An outdoor display figure stands on an imitation rock made in two halves, and this is the right one; 20 are needed a year. Measure from the floor, from the upright seam plane between the halves, and along the seam from a zero line, forward positive. The half rests on a steel rail whose top is 145 mm up and 50 mm wide, centred 450 mm from the seam, from -800 to 1,250 mm. A foam foot about 500 mm long stands level at 285 mm. Its 160 mm square steel flange, centred at -732 mm and 261 mm from the seam and turned 5°, comes up through the rock on an 80 mm post. Floor anchors at -732 and 1,098 mm, both 540 mm from the seam, must be reached from above. Six plastic ferns on 10 mm stems are planted in it. The other half continues its outline and rises to 460 mm. The steel carries the figure; the rock carries only itself and the foot's foam.

Nothing heavy rests on the rock, so it can be a hollow shell. It is self-skinning foam with a 45 mm wall, poured in a two-part mould and given a coat of silicone against weather. A step runs round the rock about 150 mm up. A core that passed straight behind it would leave only about 8 mm at the front outer corner, at 1,304 mm and 587 mm from the seam. So the core follows the step's inner edge, 40 mm in and 40 mm below it, still narrows upward, and leaves at least 40 mm of foam. At the rear this foam would meet the stud of the steel's levelling foot, at -668 mm and 540 mm from the seam, which ends 115 mm above the floor; a round pocket, 24 mm wide and up to 120 mm, clears it.

The mould parts at the rim, 45 mm above the floor, and opens upward. Each contour therefore lies inside the one below it, and the ledges and rough faces release. The hollow is open below and at the seam.

A rib hangs inside along the full 2,050 mm of the rail and stands on it. It is about 34 mm wide at its foot and widens upward by 4° a side, so the core draws out downward.

A level ledge at 285 mm takes the foot, with a 166 mm square hole that leaves 3 mm round the flange. The hump behind the heel stops at the ledge's edge, at least 20 mm clear of the heel. Carried on over the ledge, it would reach under the heel's outer rear corner and stand about 22 mm too high there, so the foot could not sit down. Openings 60 mm square lie over the two anchors. The fern holes are 9.5 mm, so that the foam grips the 10 mm stems.

CAD program (CadQuery, mm):

```python
"""Near rock half."""

import math
from itertools import pairwise
import cadquery as cq

RIGHT, LEFT = -1, 1
LEG_Y = 355  # from the middle to each leg's plane, at the hip
TOE_OUT = 5
SOLE = {RIGHT: (-735, 285), LEFT: (380, 460)}  # in each leg's plane

ROCK_SEAM = -30
ROCK = [
    (45, -1095, 1730, (740, 770), 1, 0),
    (74, -1091, 1726, (737, 767), 1, 8),
    (122, -1070, 1694, (706, 747), 1, 14),
    (152, -1056, 1660, (674, 731), 1, 19),
    (158, -1046, 1622, (632, 717), 1, 19),
    (222, -1034, 1594, (610, 700), 1, 19),
    (262, -1018, 1545, (574, 684), 1, 14),
    (SOLE[RIGHT][1], -985, 1470, (530, 668), 1, 4),
    (SOLE[RIGHT][1], -925, 1400, (496, 656), 1, 0),
    (SOLE[RIGHT][1], -400, 1240, (470, 644), 0.8, 0),
    (345, -240, 1070, (410, 620), 0.75, 12),
    (405, -70, 850, (310, 598), 0.75, 12),
    (446, 100, 670, (200, 580), 0.8, 4),
    (SOLE[LEFT][1], 190, 580, (100, 562), 1, 0),
]
ROCK_CORNERS = {RIGHT: (4, 5), LEFT: (5, 3.4)}  # how full the rear and the front one are
ROCK_RELIEF = [(62, 85, [(-985, -170), (-945, -330)])]  # the hump behind the right heel; it stops at the ledge
ROCK_WALL, STEP_WALL = 45, 40  # the second one behind the step, whose inner edge is ROCK[4]


def on_row(row, turn, lift=0.0):
    """The point of a contour on the -y side, from its rear end (turn 0) round to its front end (1), moved outward by lift."""
    bx, bz, fx, fz, width, full_back, full_belly, widest = row
    depth = math.hypot(fx - bx, fz - bz)
    c, s = math.cos(math.pi * turn), abs(math.sin(math.pi * turn))
    reach, n = (widest * depth, full_back) if c > 0 else ((1 - widest) * depth, full_belly)
    r = (abs(c) ** n + s**n) ** (-1 / n)
    along, sideways = math.copysign(abs(c) ** (n - 1), c) / reach, s ** (n - 1) / width
    out = lift / math.hypot(along, sideways)
    t = widest - (reach * r * c + out * along) / depth
    return (bx + (fx - bx) * t, -(width * r * s + out * sideways) * (0 < turn < 1), bz + (fz - bz) * t)


def raised(relief, x, z):
    """How far the hump lifts the rock at that place."""
    total = 0
    for height, width, line in relief:
        gaps = [math.dist((x, z), line[0])]
        for (ax, az), (bx, bz) in pairwise(line):
            t = min(max(((x - ax) * (bx - ax) + (z - az) * (bz - az)) / ((bx - ax) ** 2 + (bz - az) ** 2), 0), 1)
            gaps.append(math.dist((x, z), (ax + t * (bx - ax), az + t * (bz - az))))
        total += height * math.exp(-((min(gaps) / width) ** 2))
    return total


def polygon(points):
    return cq.Face.makeFromWires(cq.Wire.makePolygon(points, close=True))


def faceted(lines, ends):
    """A solid whose skin runs from line to line in flat facets."""
    faces = list(ends)
    for near, far in pairwise(lines):
        for (a, b), (d, c) in zip(pairwise(near), pairwise(far)):
            faces += [(a, b, c), (a, c, d)] if math.dist(a, c) < math.dist(b, d) else [(a, b, d), (b, c, d)]
    return cq.Solid.makeSolid(cq.Shell.makeShell([polygon(face) for face in faces]))


def half_body(lines):
    """Between the plane y = 0 and lines that start and end on it."""
    seam = [line[0] for line in lines] + [line[-1] for line in lines[::-1]]
    return cq.Workplane(obj=faceted(lines, [lines[0], lines[-1], seam]))


FLANGE = 160


def contour(level, side, inset=0):
    z, rear, front, widths, squareness, uneven = level
    row = (rear, z, front, z, widths[side == LEFT], *(full * squareness for full in ROCK_CORNERS[side]), 0.5)
    line = []
    for turn in (j / 60 for j in range(61)):
        wave, rough = math.sin(math.pi * turn) * side, uneven * (not inset)
        x, y, _ = on_row(row, turn)
        x, y, _ = on_row(row, turn, wave * (14 * math.sin((x + y) / 75) + 4 * math.sin((x - y) / 33) + rough * 0.45 * math.sin(41 * turn + z / 45)) - inset)
        hump = raised(ROCK_RELIEF, x, y) * (side == RIGHT and rough > 0 and z < SOLE[side][1]) * min(max(z - 200, 0) / 85, 1)
        line.append((x, y, max(z - inset, ROCK[0][0]) + hump + rough * (wave * (0.8 * math.sin(17 * turn + z / 90) + 0.35 * math.sin(47 * turn)) + math.cos(2 * math.pi * (turn - 0.4)) - 0.3)))
    return line


RAIL_Y, RAIL_X, BASE_Z = 480, (-800, 1250), (45, 145)
OUTRIGGER_X, ANCHOR = (-700, 1130), (32, 570)  # the steel arms that reach out from the rails; each one's anchor, from the arm's middle and from the middle of the base
STUD_POCKET = (12, 120)  # over the rear arm's levelling foot, which stands across from the anchor: radius, and top above the floor
FERN_STEM = (10, 40)
FERNS = [  # where each stands
    (-700, -655, 158), (-10, -640, 252), (700, -460, 314), (1550, -380, 227),
    (170, -80, 460), (1180, -100, 304),
]


def in_rock(tool):
    """The half is drawn with its seam on y = 0."""
    return tool.translate((0, -ROCK_SEAM, 0))


side = RIGHT

# stands on the rail
rib_foot = 45 - 400 / math.tan(math.radians(86))
rib = (
    cq.Workplane("YZ", origin=(RAIL_X[0], side * RAIL_Y, BASE_Z[1]))
    .polyline([(-rib_foot, 0), (rib_foot, 0), (45, 400), (-45, 400)])
    .close()
    .extrude(RAIL_X[1] - RAIL_X[0])
)

# the core draws in below the step, and rises and falls with it
step = [(x, y, high - STEP_WALL) for (x, y, _), (_, _, high) in zip(contour(ROCK[4], side, STEP_WALL), contour(ROCK[4], side))]
room = half_body(
    [contour(ROCK[0], side, ROCK_WALL), step, *(contour(ROCK[k], side, ROCK_WALL) for k in (6, 9, 11, 12))]
).cut(in_rock(rib))

flange_hole = (
    cq.Workplane(origin=(SOLE[side][0], 0, SOLE[side][1] - 100))
    .rect(FLANGE + 6, FLANGE + 6)
    .extrude(400)
    .edges("|Z")
    .fillet(6)
    .rotate((0, 0, 0), (0, 0, 1), side * TOE_OUT)
    .translate((0, side * LEG_Y, 0))
)

# over each anchor
plug_holes = (
    cq.Workplane()
    .pushPoints([(x + side * ANCHOR[0], side * ANCHOR[1]) for x in OUTRIGGER_X])
    .rect(60, 60)
    .extrude(600)
    .edges("|Z")
    .fillet(24)
)

stud_pocket = (
    cq.Workplane(origin=(OUTRIGGER_X[0] - side * ANCHOR[0], side * ANCHOR[1], 0))
    .circle(STUD_POCKET[0])
    .extrude(STUD_POCKET[1])
)

fern_holes = [
    cq.Workplane(origin=(x, y, z - FERN_STEM[1])).circle(FERN_STEM[0] / 2 - 0.25).extrude(200)
    for x, y, z in FERNS
]

openings = [in_rock(tool).val() for tool in (flange_hole, plug_holes, stud_pocket, *fern_holes)]
outside = half_body([contour(level, side) for level in ROCK])

result = cq.Workplane(obj=outside.val().cut(room.val(), *openings))
```
